- Job: close one empty 1U space at the front of a 19-inch rack, keep hands and dropped screws out, and let air through.
- Datum: centre of the unit, on the front plane of the posts; x across, z up.
- Posts: flat faces outward from x = ±225, with open space between them.
- Fixing: M6 screws into cage nuts at x = ±232.55, z = ±15.875. Post spacing may be 1.5 mm out.
- Front outline: 482.6 mm wide, at most 44.0 mm high with finish; the neighbouring units begin at z = ±22.2.
- Room behind the post plane: 10 mm.
- Load: 50 N hand push rearward at x = 0, at any height; at most 3 mm deflection.
- Air: at least 4,900 mm² open, and nothing 6 mm thick may pass.
- Mass: at most 250 g.
- Surroundings: indoors, sometimes damp; black.
- Quantity: 30,000 a year, at low cost.

A wide, slotted face has to resist a hand at mid-span while staying under 250 g, so I fold thin sheet into a channel. The material is DC01 steel, 1.2 mm thick, with top and bottom flanges giving 10 mm overall depth. They reach 8.8 mm behind the post faces.

- The flanges are 440 mm long and clear the posts by 5 mm at each end. The ears stay flat.
- Reliefs 1.2 mm wide and 3 mm deep run past the 2.4 mm bend zone, so the fold does not tear the ear.
- Fifty-three slots of 4.5 × 26 mm open about 6,200 mm² and stop an M6 screw. Bars of 3.55 mm are wide enough to pierce cleanly.
- Oblong holes of 10.7 × 7 mm absorb the post error sideways and keep 2.45 mm of metal to the ear's top or bottom edge.
- The height of 43.65 mm leaves room for the coat.

At 30,000 a year a progressive die pays. Black powder over phosphate then covers the cut edges too.

The model, in CadQuery:

```python
"""Panel. The origin is the middle of the front face; the flanges point to +y."""

import cadquery as cq

RACK_UNIT = 44.45
UNIT_GAP = 0.8
WIDTH = 482.6
HEIGHT = RACK_UNIT - UNIT_GAP
HOLE_SPAN = 465.1
HOLE_RISE = 31.75
HOLE_LENGTH = 10.7  # oblong, for M6 rack screws
HOLE_WIDTH = 7
THICKNESS = 1.2  # stock gauge
CORNER_RADIUS = 1.5
DEPTH = 10
FLANGE_LENGTH = 440  # passes the 450 between the posts
BEND_RADIUS = 1.2  # inside
OUTER_RADIUS = BEND_RADIUS + THICKNESS
RELIEF_WIDTH = THICKNESS  # the narrowest that a punch cuts; a closed slit would tear
RELIEF_DEPTH = OUTER_RADIUS + THICKNESS / 2  # past the bend zone
RELIEF_CHAMFER = 0.5  # on the ear's corner, where two cuts cross
VENT_COUNT = 53
VENT_PITCH = 8.05
VENT_WIDTH = 4.5
VENT_HEIGHT = 26
VENT_RADIUS = 0.6  # sharp punch corners would chip

# Channel: the face and both flanges
inside = (
    cq.Workplane("XY")
    .box(FLANGE_LENGTH, 2 * DEPTH, HEIGHT - 2 * THICKNESS, centered=(True, False, True))
    .edges("|X")
    .fillet(BEND_RADIUS)
    .translate((0, THICKNESS, 0))
)
channel = (
    cq.Workplane("XY")
    .box(FLANGE_LENGTH, DEPTH, HEIGHT, centered=(True, False, True))
    .edges("|X and <Y")
    .fillet(OUTER_RADIUS)
    .cut(inside)
    .edges("|Z and >Y")
    .fillet(CORNER_RADIUS)
)

# Flat ears, relieved where they meet the bends; one quarter is drawn and mirrored
ear_start = FLANGE_LENGTH / 2
relief_end = ear_start + RELIEF_WIDTH
relief_bottom = HEIGHT / 2 - RELIEF_DEPTH
relief_arc = relief_bottom + RELIEF_WIDTH / 2
ears = (
    cq.Workplane("XZ")
    .moveTo(ear_start, 0)
    .lineTo(ear_start, relief_arc)
    .threePointArc((ear_start + RELIEF_WIDTH / 2, relief_bottom), (relief_end, relief_arc))
    .lineTo(relief_end, HEIGHT / 2 - RELIEF_CHAMFER)
    .lineTo(relief_end + RELIEF_CHAMFER, HEIGHT / 2)
    .lineTo(WIDTH / 2 - CORNER_RADIUS, HEIGHT / 2)
    .tangentArcPoint((CORNER_RADIUS, -CORNER_RADIUS))
    .lineTo(WIDTH / 2, 0)
    .close()
    .extrude(-THICKNESS)
    .mirror("XY", union=True)
    .mirror("YZ", union=True)
)

# Mounting holes and the row of vents
holes = (
    cq.Workplane("XZ")
    .rarray(HOLE_SPAN, HOLE_RISE, 2, 2)
    .slot2D(HOLE_LENGTH, HOLE_WIDTH)
    .extrude(-THICKNESS)
)
vents = (
    cq.Workplane("XZ")
    .rarray(VENT_PITCH, 1, VENT_COUNT, 1)
    .rect(VENT_WIDTH, VENT_HEIGHT)
    .extrude(-THICKNESS)
    .edges("|Y")
    .fillet(VENT_RADIUS)
)

result = channel.union(ears).cut(holes).cut(vents)
```
